A racing quadcopter's battery is strapped up against the underside of a flat plate and must neither slide in hard turns nor rest on the screw heads there. From the plate's centre, the heads are at (±17, ±17) and (±4.2, ±20) mm, 5.7 mm across and 1.65 mm high, and the strap comes through slots whose inner edges are at x = ±13.5. Something has to go between plate and battery that stays put when the battery is off, and that stands wet grass and summer heat. Allow for 5,000 craft a year.

Grip and stand-off are the whole job, so a plain piece of rubber does it. I use EPDM, which stands water and weather, with an adhesive back that keeps it on the plate between batteries.

It is 3 mm thick, so the battery starts 1.35 mm clear of the screw heads. How much of that the strap's pull takes up is to be tested. At 24 mm wide it leaves 1.5 mm to each strap slot. At 30 mm long it stops about 2 mm short of the nearest screw heads, so it lies flat.

The shape is cut from strip on a steel-rule die. The corners are rounded to 3 mm, since a square corner is the first to peel.

The model, in CadQuery:

```python
"""Battery pad."""

import cadquery as cq

PAD, PAD_T, PAD_R = (24, 30), 3, 3

pad = (
    cq.Workplane("XY")
    .rect(*PAD)
    .extrude(PAD_T)
    .edges("|Z")
    .fillet(PAD_R)
)

result = pad
```
